- This is the lower jaw of a puppet mouth on a hat; a knit fabric forms its lip.
- Datum: the hinge axis, and the mouth's middle.
- Motion: 12.7° down to 24.5° up.
- Deck below: its top is 3.8 mm under the axis and ends 22 mm ahead of it.
- Hinge posts: one outside each ear, inner faces 52 mm from the middle.
- Hinge ears: 5 mm thick, outer faces 51.7 mm from the middle. Their blocks run from 1.6 mm behind the axis to 6.4 mm ahead and carry the flap's underside 1.6 mm above the axis.
- Drive lug: 5 mm thick, with a tenon 8 mm long, centred 29.8 mm left of the middle and 12 mm ahead of the axis.
- Lip: at least 40 mm and at most 50 mm ahead at the middle. A 10 mm band of hook tape, 56 mm wide overall, follows it underneath.
- Load: 50 g of knit at the lip.
- Quantity: one a year.

Half a newton at the lip barely stresses any sheet. What the flap needs is enough thickness for glued joints, so it is 5 mm plywood, cut by laser in one outline.

It is 102 mm wide, which keeps its sides 0.7 mm inside the ears' outer faces; the ears do the guiding. Each back corner has a notch 8 mm long and 4.3 mm deep for an ear's block. The lug's slot is 5.2 × 8.2 mm, 0.2 mm over its tenon.

The front edge is an arc from 25 mm deep at the sides to 44 mm at the middle. That puts the lip 42.4 mm ahead of the hinge and gives the tape a smooth curve. With the jaw fully down, the underside passes the deck's front edge with about 0.5 mm to spare, so the flap stays flat there.

The model, in build123d:

```python
"""Lower flap.

The origin is the middle of the back edge, on the underside: 1.6 mm behind the hinge axis and 1.6 mm above it.
The lip points to -y.
"""

from build123d import *

PLY = 5
SLOT_PLAY = 0.2  # of a slot over its glued tab
POST_X = 52  # a hinge post's inner face
FLAP_W, FLAP_SIDE, FLAP_LIP = 102, 25, 44
EAR_L = 8
EAR_X = POST_X - 0.3  # its outer face
LUG_X = -32.3  # its left face
LUG_ALONG = 13.6
LUG_TAB = 8

half = FLAP_W / 2
with BuildPart() as flap:
    with BuildSketch():
        with BuildLine():
            Polyline((-half, -FLAP_SIDE), (-half, 0), (half, 0), (half, -FLAP_SIDE))
            ThreePointArc((half, -FLAP_SIDE), (0, -FLAP_LIP), (-half, -FLAP_SIDE))
        make_face()
        with Locations((-half, 0), (half, 0)):
            Rectangle(2 * (half - EAR_X + PLY), 2 * EAR_L, mode=Mode.SUBTRACT)
        with Locations((LUG_X + PLY / 2, -LUG_ALONG)):
            Rectangle(PLY + SLOT_PLAY, LUG_TAB + SLOT_PLAY, mode=Mode.SUBTRACT)
    extrude(amount=PLY)

result = flap.part
```
